Design the door under the battery bay of a hand-held underwater scooter.

- Datum: the hinge pin's axis, on the centre plane; Y aft, Z up.
- Hinge: a 3 mm pin between two cheeks 15.6 mm apart, each 3.2 mm thick. The door swings 160 degrees.
- Opening: its upper edge lies at Z 32.5; its front edge leans from Y 0.3 at Z 0 to Y 3.5 at the top.
- The door continues the belly's outer skin: half width 43 at Z 32.5, 37 at Z 13.5 and 27.5 at Z 3.5, with a flat bottom at Z -1.5. The skin's tail is at Y 114 at the upper edge.
- Latch: a hook 15 mm wide bears upward at Z 29, from Y 116 aft.
- Battery: 0.96 kg, underside at Z 10.5, middle at Y 49.5. It may drop by 1 mm at most. Under it, on the centre plane at Y 72, an eye 4 mm thick reaches down to Z 2.5; its pull loop, 27 mm wide, lies flat from there forward to Y 22.
- The bay floods and must drain. Salt water, sand, knocks on the ground.
- 10,000 a year.

This is a tough outer skin that also backs up a battery of 0.96 kg, so its working load is only about 9.4 N; knocks decide the material. I choose PC-ABS, injection moulded, with a 3 mm wall and a 0.3 mm gap to the belly.

Two ribs inside, 34 mm apart and 56 mm long, end 0.8 mm under the battery. They limit its drop without pressing on it when the door shuts.

The hinge knuckle is 15 mm wide and 6.4 mm across, with a bore for the 3 mm pin made by a sliding core. Three small gussets tie it to the skin, because the knuckle stands at the door's very edge.

At the tail a ledge 19 mm wide reaches about 4 mm beyond the skin for the hook. Its underside slopes, so the ledge is thickest at its outer edge. Three slots of 4 x 18 mm in the bottom let water in and out.

The model, in build123d:

```python
"""Battery cover. The origin is the whole scooter's: the hinge pin's axis, which is the brief's datum, lies here at Y 23, Z 31.5."""

import math
from bisect import bisect
from functools import cache
from itertools import accumulate
from build123d import *

SIDES = (1, -1)
draft, fine_draft = 0.7, 0.55
height = 209
wall = 3
nose_y, nose_round, body_half = -55, 48, 47
tail_y, tail_round = 141, 42
crown_narrows, crown_shortens = 15, 14
seam_z = 165
deck_z, keel_z, chin = 134, 30, 85
lean = 0.03
cover_z = 64
cover_y = 26.5
cover_lean = 0.1
cover_gap = 0.3
hinge_y, hinge_z, knuckle_r, knuckle_half, cheek_t = 23, 31.5, 3.2, 7.5, 3.2
pad_y = 140.3
pin_d = 3
battery_y = 72.5
battery_z = 42
battery_play = 0.8


def rod(start, end, d, taper=0.0):
    """A round of diameter d at its start, narrowing by taper degrees toward its end."""
    way = Vector(end) - Vector(start)
    at, less = Plane(start, z_dir=way), way.length * math.tan(math.radians(taper))
    return Solid.make_cone(d / 2, d / 2 - less, way.length, at) if taper else Solid.make_cylinder(d / 2, way.length, at)


def brick(xs, ys, zs):
    return Solid.make_box(*(abs(b - a) for a, b in (xs, ys, zs)), Plane((min(xs), min(ys), min(zs))))


def prism(plane, corners, start, end):
    """Corners (u, v) or (u, v, radius) in a plane, drawn from start to end along its normal."""
    face = Face(Wire.make_polygon([(*c[:2], start) for c in corners]))
    for u, v, radius in (c for c in corners if len(c) > 2):
        face = face.fillet_2d(radius, [face.vertices().sort_by_distance((u, v, start))[0]])
    return Solid.extrude(plane * face, plane.z_dir * (end - start))


def slab(w, l, r, z0, z1, taper=0.0, at=(0, 0)):
    """A rounded rectangle, w by l at z0, narrowing by taper degrees toward z1."""
    with BuildPart() as block:
        with BuildSketch(Plane((*at, z0), (1, 0, 0), (0, 0, 1 if z1 > z0 else -1))):
            RectangleRounded(w, l, r)
        extrude(amount=abs(z1 - z0), taper=taper)
    return block.solid()


def rib(a, b, root, z0, z1, taper=draft):
    """A drafted wall from a to b, as thick as root at z0."""
    way, less = Vector(b) - Vector(a), abs(z1 - z0) * math.tan(math.radians(taper))
    across = way.cross(Vector(0, 0, z1 - z0)).normalized()
    return Solid.make_wedge(way.length, abs(z1 - z0), root, less, less, way.length - less, root - less, Plane(Vector(*a, z0) - across * root / 2, way, across))


def body_form(x, y, z, half):
    up, down = max(z - seam_z, 0) / (height + 1 - seam_z) * (half > 0), max(deck_z - z, 0) / (deck_z + 4 - keel_z)
    along = max(1 + (nose_y + chin * down**3 - y) / nose_round, 1 + (y - tail_y + crown_shortens * min(up, 1) ** 2) / tail_round, 0)
    full = math.hypot(x / (body_half - crown_narrows * min(up, 1) ** 2), along, up)
    return body_half * ((full**2.5 + down**7) ** 0.4 - 1) + lean * half * (z - seam_z)


def section(form, half, centre, u, v, turn, count, inset):
    """Points at even steps along a form, inset deep in its wall, round a centre in the plane of u and v."""

    def inside(x, y, z):
        here = form(x, y, z, half)
        steep = math.hypot(form(x + 0.1, y, z, half) - here, form(x, y + 0.1, z, half) - here, form(x, y, z + 0.1, half) - here) * 10 if inset else 0
        return here + inset * steep < 0

    def hit(share):
        way, near, far = u * math.cos(turn * share) + v * math.sin(turn * share), 0, 3
        ray = list(zip(centre, way))
        for _ in range(19):
            t = (near + far) / 2
            near, far = (t, far) if inside(*(c + t * w for c, w in ray)) else (near, t)
        return centre + way * t

    fine = [hit(k / 60) for k in range(61)]
    run, points = [0, *accumulate((b - a).length for a, b in zip(fine, fine[1:]))], []
    for k in range(count + 1):
        i = min(bisect(run, s := run[-1] * k / count), 60) - 1
        points.append(hit((i + (s - run[i]) / (run[i + 1] - run[i])) / 60))
    return points


@cache
def belly_body(inset=0):
    """The body below the deck, lofted down to its flat keel."""
    rows = []
    for k in range(19):
        down = math.sin(1.3 * k / 18) / math.sin(1.3)
        z = (deck_z + 4 + inset) * (1 - down) + (keel_z + inset) * down
        points = section(body_form, -1, Vector(0, 82, z), Vector(0, 100, 0), Vector(45, 0, 0), 2 * math.pi, 48, inset)
        rows.append(Wire([Edge.make_spline(points[:-1], periodic=True, parameters=list(range(49)))]))
    return Solid.make_loft(rows)


def cover_room(gap=0.0):
    """What the battery cover takes of the belly."""
    top, front = cover_z - gap, cover_y + gap
    return prism(Plane.YZ, [(front, top), (tail_y + 50, top), (tail_y + 50, 0), (front - cover_lean * top, 0)], -90, 90)


def knuckle_bore():
    return rod((-knuckle_half - 2, hinge_y, hinge_z), (knuckle_half + 2, hinge_y, hinge_z), pin_d + 0.25, -fine_draft)


ledge_z = cover_z - cover_gap
with BuildPart() as pads:
    add([rib((s * 17, battery_y - 28), (s * 17, battery_y + 28), 2, keel_z, battery_z - battery_play) for s in SIDES])
    add(belly_body(wall / 2), mode=Mode.INTERSECT)
with BuildPart() as outside:
    add(prism(Plane.YZ, [(tail_y - 9, ledge_z - 1.8), (pad_y + 1, ledge_z - 3.2), (pad_y + 1, ledge_z), (tail_y - 9, ledge_z)], -knuckle_half - 2, knuckle_half + 2))
    add(prism(Plane.YZ, [(hinge_y, hinge_z), (hinge_y + knuckle_r - 0.2, hinge_z), (hinge_y + knuckle_r + 0.6, hinge_z + 7), (hinge_y, hinge_z + 7)], -knuckle_half, knuckle_half) & cover_room(cover_gap))
    gusset = prism(Plane.YZ, [(hinge_y + 2, hinge_z - 2), (hinge_y + 14, hinge_z + 3), (hinge_y + 14, hinge_z + 7), (hinge_y + 2, hinge_z + 7)], -knuckle_half, knuckle_half)
    add([gusset & rib((x, hinge_y), (x, hinge_y + 20), 2.2, hinge_z + 8, hinge_z - 4) for x in (-5, 0, 5)])
    add(belly_body(wall / 2), mode=Mode.SUBTRACT)
with BuildPart() as cover:
    add(belly_body())
    add(cover_room(cover_gap), mode=Mode.INTERSECT)
    add(belly_body(wall), mode=Mode.SUBTRACT)
    add([pads.part, outside.part])
    add(rod((-knuckle_half, hinge_y, hinge_z), (knuckle_half, hinge_y, hinge_z), 2 * knuckle_r))
    add([brick((s * knuckle_half, s * (knuckle_half + cheek_t + 0.7)), (hinge_y - 5, hinge_y + knuckle_r + 1), (hinge_z - 5, hinge_z + 15)) for s in SIDES], mode=Mode.SUBTRACT)
    add(knuckle_bore(), mode=Mode.SUBTRACT)
    add([slab(4, 18, 1.9, keel_z - 1, keel_z + wall + 1, at=(x, battery_y + 3)) for x in (-10, 0, 10)], mode=Mode.SUBTRACT)  # flood slots

result = cover.part
```
